- This piece turns on the upper arm at J3 and carries the rolling forearm, J4.
- Datum: J3 axis (level), with x forward, y left and z up. The J4 axis runs along x at z 200.
- J3 reducer: face at y −70, spigot 108, twelve M6 on 121, and a 6 mm dowel on the same circle at x 52.4, z −30.25. J3 motor: seat at y −5, pilot 70, four M6 on 90.
- Forearm bearing 90×115×13 at x 31 to 44, loaded from behind and clamped there by a ring 133 across with twelve M4 on 124; seal 115×9 ending at x 63. A gear 132 across turns behind the bearing.
- Rear cover: 135 pilot at x −56, six M4 on 146.
- Upright pinion cartridge: 38 bore at x −33, y 38, entered from z 92; three M4 on 48.
- J4 gear case: hangs at z 92 from four M5, at (x, y) (−72, 2), (−72, 74), (−4, 14) and (−6, 71).
- Motor cover: meets the wall's left face at y −20; four M5 pass through from the right at (x, z) (−108, 0), (−60, −77), (77, −35) and (66, 83).
- Junction box: on the same face, two M6 through the wall at (x, z) (66, 64) and (80, 44). They also hold the harness bracket on the wall's right face, at y −32.
- Socket box: on the deck at z 109, two M4 at x −98, y 8 and 52; its plugs pass through a slot at x −111 to −85, y −20 to −3.
- Hose clip: one M5 in the neck's right face, at x −33, z 114.
- Stop buffer: 36 across, face at y −59, z 106; a spigot 22 across and 14 long takes the blow, and one M12 holds it.
- J3 grease nipple: M6, from below at x 0, y −39.
- Zero gauges: a 4 mm pin in the rear of the J3 boss at y −58, z 0, and one in the barrel's top at x 0, y 0.
- Between 77 and 112 mm radius from J3, stay left of y −64, where the upper arm's stop lug passes. Further out, the arm's flank lies at y −90.
- Peaks: 612 N m on J3, 80 on J4.
- Dusty welding shop; 4,000 yearly.

Two crossed axes and a gear mesh depend on this one piece, so all their bores are cut in a single casting. A356 keeps weight off the shoulder, and the yearly number pays for a gravity die. T6 is done outside before milling.

The J4 end is a barrel of about 80 mm radius with a 71 mm room, which clears the 66 mm gear radius by 5 mm and leaves a wall of about 8 mm. The bearing seat opens to the rear, against a 106 mm shoulder, so bearing and gear go in through the 135 mm pilot. A 30° lead-in at that pilot lets the cover's O-ring enter uncut.

On the right the neck stands back to y −53, and only the buffer's boss comes out to y −61, 3 mm short of the lug. Pockets from below lighten the neck.

CAD program (CadQuery, mm):

```python
"""Elbow housing."""

import math
import cadquery as cq

UP, DOWN, LEFT, RIGHT, FRONT, BACK = (0, 0, 1), (0, 0, -1), (0, 1, 0), (0, -1, 0), (1, 0, 0), (-1, 0, 0)
TURN_OVER = cq.Location((0, 0, 0), (1, 0, 0), 180)


def at(point, axis=UP):
    """A place whose z lies along the axis."""
    return cq.Location(cq.Plane(point, LEFT if axis[0] else FRONT, axis))


class Bolts:
    """A bolt circle."""

    def __init__(self, size, count, circle, start=0):
        self.size, self.count, self.circle, self.start = size, count, circle, start

    def on(self, point, axis=UP):
        return [at(point, axis) * cq.Location((0, 0, 0), (0, 0, 1), self.start + 360 * k / self.count) * cq.Location((self.circle / 2, 0, 0))
                for k in range(self.count)]


class Holes:
    """Like holes; the z of each place points out of the metal. kind: drill, tap, ream, or jig ream (down to the drill's point). sink: a counterbore's diameter and depth."""

    def __init__(self, kind, d, depth, places, sink=None):
        self.kind, self.d, self.depth, self.places, self.sink = kind, d, depth, places, sink


ELBOW_OFFSET = 200
DRAFT = 1.5
CLAMP_GAP = 0.15  # a ring that clamps a bearing stands this far off its seat
CLOCK_PIN, ZERO_PIN = 6, 4  # the dowel that clocks a flange; the pins of the gauge that bridges an axis at its zero
PITCH = {3: 0.5, 4: 0.7, 5: 0.8, 6: 1, 8: 1.25, 10: 1.5, 12: 1.75, 16: 2}
CLEARANCE = {3: 3.4, 4: 4.5, 5: 5.5, 6: 6.6, 8: 9, 10: 11, 12: 13.5, 16: 18}  # ISO 273
ELBOW_MOTOR_SQUARE, ELBOW_MOTOR_PILOT, ELBOW_MOTOR_BOLTS = 80, 70, Bolts(6, 4, 90, 45)
J3_FLANGE_TO, J3_CASE_BOLTS = 30, Bolts(6, 12, 121, 15)
J4_MODULE, J4_PINION_TEETH, J4_WHEEL_TEETH = 1, 26, 52
J4_BEARING_D, J4_BEARING_WIDTH = 115, 13


def oblong(u0, u1, v0, v1, r):
    """A rectangle's corner circles. An outline is a list of circles (u, v, radius), anticlockwise."""
    return [(u0 + r, v0 + r, r), (u1 - r, v0 + r, r), (u1 - r, v1 - r, r), (u0 + r, v1 - r, r)]


def square(width, r):
    return oblong(-width / 2, width / 2, -width / 2, width / 2, r)


def tapped(bolts, point, axis, depth):
    return Holes("tap", bolts.size, depth, bolts.on(point, axis))


def mating(holes, frame):
    """The same holes in the piece that lies against them; frame: where the first piece stands in it."""
    return Holes(holes.kind, holes.d, holes.depth, [frame * place * TURN_OVER for place in holes.places], holes.sink)


def clocking(bolts, circle, z):
    """A dowel's hole, midway between the first two bolts. Two such holes shut the dowel in endwise."""
    return Holes("ream", CLOCK_PIN, CLOCK_PIN + 0.2, Bolts(0, 1, circle, bolts.start + 180 / bolts.count).on((0, 0, z)))


def zero_holes(*places):
    return Holes("jig ream", ZERO_PIN, 5, list(places))


SPOT = 2
J3_CASE_Y = -70
J3_FACE = J3_CASE_Y - J3_FLANGE_TO
# a stop that is struck from the side: its spigot takes the blow, and its screw holds it down
J3_BUFFER_D, J3_BUFFER_SPIGOT, J3_BUFFER_SEAT, J3_BUFFER_SCREW = 36, 22, 14 + 0.5, 12
BARREL_R, BARREL_REAR, BARREL_FRONT, BARREL_ROOM_R = 80, -56, 63, 71
BARREL_END_R, BARREL_CROWN, NOSE_X, NOSE_ROUND = 78, 600, 67, 30
REAR_WALL, REAR_SEAT_D = BARREL_REAR - 4.5, 2 * BARREL_END_R + 1
BARREL = [(0, REAR_WALL - 1), (BARREL_END_R, REAR_WALL - 1), (BARREL_R, 0, BARREL_CROWN), (BARREL_END_R - 2, NOSE_X - 1, NOSE_ROUND), (0, NOSE_X + 1)]
ELBOW_RIM_Y, ELBOW_WALL_Y, J3_MOTOR_Y, J3_RING_R = -20, -32, -5, 73
ELBOW_RIM = [(-92, -62, 26), (20, -56, 30), (58, -28, 30), (74, 92, 14), (-104, 92, 14)]
ELBOW_SCREWS = [(-108, 0), (-60, -77), (77, -35), (66, 83)]
NECK_FOOT, NECK_RIGHT, NECK_WEB_Y = 95, -50, -53
NECK_POCKETS, NECK_POCKET_DEPTH = ([(20, -6, 8), (52, -6, 8), (38, 46, 22), (20, 62, 8)], oblong(-50, -11, -19, -6, 6)), 26
NECK_WEB = [(0, 10, 56), (0, 112, 48)]
NECK_RIBS, NECK_RIB_HEIGHT = [oblong(x - 6, x + 6, 102, 176, 5) for x in (-10, 25)], 4
J3_BUFFER_Y, J3_BUFFER_Z = -59, 106
ELBOW_DECK, ELBOW_DECK_Y, DECK_FLAT_X = oblong(-119, 18, 95, 113, 3), 88, -118.5
GEAR_CASE_Z = 92
DECK_SEAT_Z = 109
J4_SHAFT_X, J4_SHAFT_Y = -33, 38
J4_MOTOR_X = J4_SHAFT_X - J4_MODULE * (J4_PINION_TEETH + J4_WHEEL_TEETH) / 2
GEAR_CASE = oblong(-103, 2, -4, 80, 8)
GEAR_CASE_SCREWS = [(J4_MOTOR_X, 2), (J4_MOTOR_X, 74), (-4, 14), (-6, 71)]
LEAD_SLOT = oblong(-111, -85, -20, -3, 6)  # the socket box's plugs pass through it
SOCKET_BOX_X = -98
SOCKET_BOX_SCREWS = (8, 52)
JUNCTION_SCREWS = [(66, 64), (80, 44)]
NECK_CLIP_AT = at((-33, NECK_WEB_Y, 114), RIGHT)
J4_BEARING_X, J4_SHOULDER_D, J4_SEAL_D, J4_SEAL_WIDTH = 31, 106, 115, 9
REAR_PILOT = 135
RETAINER_SEAT_X = J4_BEARING_X + CLAMP_GAP
REAR_LEAD_IN, REAR_LEAD_ANGLE = 2, 30  # for the cover's O-ring
RETAINER_BOLTS = Bolts(4, 12, 124)
REAR_BOLTS = Bolts(4, 6, 146, 30)
PINION_HOUSING_BOLTS = Bolts(4, 3, 48)


def on_j4(x):
    return (x, 0, ELBOW_OFFSET)


def on_j4_shaft(z):
    return (J4_SHAFT_X, J4_SHAFT_Y, z)


# stepped bores: the place, each step's diameter and its depth from the mouth, and the lead-in
ELBOW_BORES = {
    "J3 spigot, gear room and motor pilot": (at((0, J3_CASE_Y, 0), RIGHT), [(108, 28), (96, 34), (ELBOW_MOTOR_PILOT, J3_MOTOR_Y - J3_CASE_Y)], 1),
    "nose face": (at(on_j4(NOSE_X + 1), FRONT), [(J4_SEAL_D + 8, NOSE_X + 1 - BARREL_FRONT)], 0),
    "J4 seal seat": (at(on_j4(BARREL_FRONT), FRONT), [(J4_SEAL_D, J4_SEAL_WIDTH), (J4_SHOULDER_D, BARREL_FRONT - J4_BEARING_X + 4)], 0.5),
    "J4 bearing seat": (at(on_j4(RETAINER_SEAT_X), BACK), [(J4_BEARING_D, J4_BEARING_WIDTH - CLAMP_GAP)], 0.5),
    "retainer seat": (at(on_j4(RETAINER_SEAT_X - 8), BACK), [(REAR_PILOT, 8)], 0),
    "buffer seat": (at((0, J3_BUFFER_Y - SPOT, J3_BUFFER_Z), RIGHT), [(J3_BUFFER_D + 2, SPOT)], 0),
    "rear cover seat": (at(on_j4(REAR_WALL), BACK), [(REAR_SEAT_D, BARREL_REAR - REAR_WALL)], 0),
    "rear cover pilot": (at(on_j4(BARREL_REAR), BACK), [(REAR_PILOT, 18)], 0),
    "pinion housing seat": (at(on_j4_shaft(GEAR_CASE_Z), DOWN), [(38, 38), (26, 60)], 0.5),
}
ELBOW_HOLES = {
    "J3 case screws": tapped(J3_CASE_BOLTS, (0, J3_CASE_Y, 0), RIGHT, 16),
    "J3 case dowel": mating(clocking(J3_CASE_BOLTS, J3_CASE_BOLTS.circle, J3_FLANGE_TO), at((0, J3_FACE, 0), LEFT)),
    "buffer": Holes("tap", J3_BUFFER_SCREW, J3_BUFFER_SEAT + 2 * J3_BUFFER_SCREW + 2, [at((0, J3_BUFFER_Y, J3_BUFFER_Z), RIGHT)], (J3_BUFFER_SPIGOT, J3_BUFFER_SEAT)),
    "zero": zero_holes(at((0.8 - J3_RING_R, -58, 0), BACK), at((0, 0, ELBOW_OFFSET + BARREL_R - 0.5))),
    "J3 motor": tapped(ELBOW_MOTOR_BOLTS, (0, J3_MOTOR_Y, 0), LEFT, 13),
    "retainer": tapped(RETAINER_BOLTS, on_j4(RETAINER_SEAT_X), BACK, 12),
    "rear cover": tapped(REAR_BOLTS, on_j4(BARREL_REAR), BACK, 10),
    "pinion housing": tapped(PINION_HOUSING_BOLTS, on_j4_shaft(GEAR_CASE_Z), DOWN, 12),
    "gear case": Holes("tap", 5, 15, [at((x, y, GEAR_CASE_Z), DOWN) for x, y in GEAR_CASE_SCREWS]),
    "hose clip": Holes("tap", 5, 11, [NECK_CLIP_AT]),
    "socket box": Holes("tap", 4, 10, [at((SOCKET_BOX_X, y, DECK_SEAT_Z)) for y in SOCKET_BOX_SCREWS]),
    "junction box": Holes("drill", CLEARANCE[6], ELBOW_RIM_Y - ELBOW_WALL_Y, [at((x, ELBOW_WALL_Y, z), RIGHT) for x, z in JUNCTION_SCREWS]),
    "cover screws": Holes("drill", 6, ELBOW_RIM_Y - ELBOW_WALL_Y, [at((x, ELBOW_WALL_Y, z), RIGHT) for x, z in ELBOW_SCREWS], (11, SPOT)),
    "grease nipple": Holes("tap", 6, 14, [at((0, -39, -J3_RING_R), DOWN)], (11, 4)),
}
ELBOW_HOLES["grease way"] = Holes("drill", 5, 28, ELBOW_HOLES["grease nipple"].places)


def belt(outline, z=0):
    """The outline of straight lines drawn from circle to circle, at height z."""
    runs = []
    for (u0, v0, r0), (u1, v1, r1) in zip(outline, outline[1:] + outline[:1]):
        angle = math.atan2(v1 - v0, u1 - u0) - math.acos((r0 - r1) / math.hypot(u1 - u0, v1 - v0))
        out = cq.Vector(math.cos(angle), math.sin(angle), 0)
        runs.append((cq.Vector(u0, v0, 0) + out * r0, cq.Vector(u1, v1, 0) + out * r1))
    sketch = cq.Workplane("XY", origin=(0, 0, z)).moveTo(runs[0][0].x, runs[0][0].y)
    for (_, end), (following, _) in zip(runs, runs[1:] + runs[:1]):
        sketch = sketch.lineTo(end.x, end.y)
        if (following - end).Length > 1e-6:
            sketch = sketch.tangentArcPoint((following.x, following.y), relative=False)
    return sketch.close()


def side(y):
    """The upright plane at y: u forward, v up, its normal to the right."""
    return at((0, y, 0), RIGHT)


def slab(outline, place, height, edge=0, draft=DRAFT):
    """A drafted block that stands on a plane, or hangs from it, with its far edge rounded."""
    block = belt(outline).extrude(abs(height), taper=draft)
    if edge:
        block = block.faces(">Z").edges().fillet(edge)
    if height < 0:
        block = block.mirror("XY")
    return cq.Workplane(obj=block.val().moved(place))


def half_section(profile, plane="XZ"):
    """A turned piece's section from (radius, height), anticlockwise. A third number rounds that corner."""
    sketch = cq.Workplane(plane).moveTo(*profile[0])
    for before, corner, after in zip(profile, profile[1:], profile[2:] + profile[:1]):
        if len(corner) == 2:
            sketch = sketch.lineTo(*corner)
            continue
        u, v, r = corner
        come = cq.Vector(u - before[0], v - before[1], 0).normalized()
        go = cq.Vector(after[0] - u, after[1] - v, 0).normalized()
        reach = r * math.tan(come.getAngle(go) / 2)
        sketch = sketch.lineTo(u - reach * come.x, v - reach * come.y)
        sketch = sketch.tangentArcPoint((u + reach * go.x, v + reach * go.y), relative=False)
    return sketch.close()


def spun(profile, place):
    turned = half_section(profile).revolve(360, (0, 0), (0, 1))
    return cq.Workplane(obj=turned.val().moved(place))


def boss(r, height, place):
    """A round drafted boss, r at its foot."""
    return spun([(0, 0), (r, 0), (r - height * math.tan(math.radians(DRAFT)), height), (0, height)], place)


def stepped(steps):
    """The wall of a stepped hole, from its mouth down."""
    return [p for (d, end), (_, start) in zip(steps, [(0, 0), *steps]) for p in ((d / 2, -start), (d / 2, -end))]


def drilled(holes):
    """The drill that goes first: its diameter and full-diameter depth."""
    if holes.kind == "tap":
        return round(holes.d - PITCH[holes.d] + 0.01, 1), holes.depth + 2 * PITCH[holes.d]
    return (holes.d - 0.2, holes.depth + 1) if holes.kind == "ream" else (holes.d, holes.depth)


def drill(body, table):
    cutters = []
    for holes in table.values():
        d, depth = drilled(holes)
        steps = [*([holes.sink] if holes.sink else []), *([(holes.d, holes.depth)] if d < holes.d else []), (d, depth)]
        tip = d / 2 / math.tan(math.radians(140) / 2)
        profile = [(0, 0), *stepped(steps), (0, -depth - tip)][::-1]
        cutters += [spun(profile, place).val() for place in holes.places]
    return body.cut(cq.Workplane().newObject(cutters), clean=False)


def bore(body, table):
    for place, steps, lead in table.values():
        wall = stepped(steps)
        if lead:
            r = steps[0][0] / 2
            wall[:1] = [(r + lead, 0), (r, -lead)]
        body = body.cut(spun([(0, 0), *wall, (0, -steps[-1][1])][::-1], place))
    return body


def elbow_skin():
    """On the left the barrel's outline runs straight down into the neck; on the right the neck stands back for the upper arm."""
    right = [BARREL[0], (-NECK_RIGHT, BARREL[0][1]), (-NECK_RIGHT, NOSE_X - 3, NOSE_ROUND), BARREL[-1]]
    left_plane, right_plane = cq.Plane(on_j4(0), LEFT, DOWN), cq.Plane(on_j4(0), RIGHT, UP)
    neck = ELBOW_OFFSET - NECK_FOOT
    skin = (
        half_section(BARREL, left_plane).revolve(270, (0, 0), (0, 1))
        .union(half_section(BARREL, left_plane).extrude(neck))
        .union(half_section(right, right_plane).extrude(-neck))
    )

    # the neck's foot and the rear wall lean away from the parting line
    reach = 200
    lean = reach * math.tan(math.radians(DRAFT))
    above_foot = (
        cq.Workplane("YZ")
        .polyline([(ELBOW_RIM_Y, NECK_FOOT), (ELBOW_RIM_Y + reach, NECK_FOOT + lean), (ELBOW_RIM_Y + reach, 2 * reach),
                   (ELBOW_RIM_Y - reach, 2 * reach), (ELBOW_RIM_Y - reach, NECK_FOOT + lean)])
        .close()
        .extrude(reach, both=True)
    )
    before_rear = (
        cq.Workplane("XY")
        .polyline([(REAR_WALL, 0), (REAR_WALL + lean, -reach), (reach, -reach), (reach, reach), (REAR_WALL + lean, reach)])
        .close()
        .extrude(2 * reach)
    )
    skin = skin.intersect(above_foot).intersect(before_rear)

    for rib in NECK_RIBS:
        skin = skin.union(slab(rib, side(BARREL_R - 4), -4 - NECK_RIB_HEIGHT, 4))
    return (
        skin
        .union(slab(ELBOW_DECK, side(0), -ELBOW_DECK_Y, draft=1.2))
        .union(slab(ELBOW_DECK, side(0), -ELBOW_WALL_Y, draft=1.2))
        .union(slab(ELBOW_RIM, side(ELBOW_RIM_Y), ELBOW_RIM_Y - ELBOW_WALL_Y))
        .union(slab(NECK_WEB, side(ELBOW_RIM_Y), ELBOW_RIM_Y - NECK_WEB_Y, 6))
        .union(boss(J3_BUFFER_D / 2 + 3, NECK_WEB_Y - J3_BUFFER_Y + SPOT, at((0, NECK_WEB_Y, J3_BUFFER_Z), RIGHT)))
        .union(boss(J3_RING_R, ELBOW_RIM_Y - J3_CASE_Y, side(ELBOW_RIM_Y)))
        .union(slab(square(ELBOW_MOTOR_SQUARE + 4, 8), side(ELBOW_RIM_Y), ELBOW_RIM_Y - J3_MOTOR_Y))
        .union(belt(GEAR_CASE, GEAR_CASE_Z).extrude(8))
    )


def elbow_room():
    mouth, floor, nose = REAR_PILOT / 2 - 3, RETAINER_SEAT_X - SPOT, J4_SHOULDER_D / 2 - 3
    return spun([(0, BARREL_REAR), (mouth, BARREL_REAR), (mouth, BARREL_REAR + 15), (BARREL_ROOM_R, BARREL_REAR + 19, 4),
                 (BARREL_ROOM_R, floor, 4), (nose, floor), (nose, NOSE_X + 2), (0, NOSE_X + 2)], at(on_j4(0), FRONT))


def neck_pockets():
    return [slab(pocket, at((0, 0, NECK_FOOT - 2)), NECK_POCKET_DEPTH + 2, 5) for pocket in NECK_POCKETS]


def lead_slot():
    return belt(LEAD_SLOT, GEAR_CASE_Z - 4).extrude(26)


DECK_SEAT = oblong(-125, -76, -40, 95, 0)

piece = elbow_skin()
for hollow in (elbow_room(), *neck_pockets(), lead_slot()):
    piece = piece.cut(hollow)
piece = piece.cut(belt(DECK_SEAT, DECK_SEAT_Z).extrude(5))
piece = piece.cut(cq.Workplane("YZ", origin=(DECK_FLAT_X, 0, 0)).rect(400, 600).extrude(-20))
piece = bore(piece, ELBOW_BORES)

taper = REAR_LEAD_IN * math.tan(math.radians(REAR_LEAD_ANGLE))
piece = piece.cut(
    cq.Solid.makeCone(REAR_PILOT / 2 + taper, REAR_PILOT / 2 - taper, 2 * REAR_LEAD_IN, cq.Vector(*on_j4(BARREL_REAR)), cq.Vector(*FRONT))
)

result = drill(piece, ELBOW_HOLES)
```
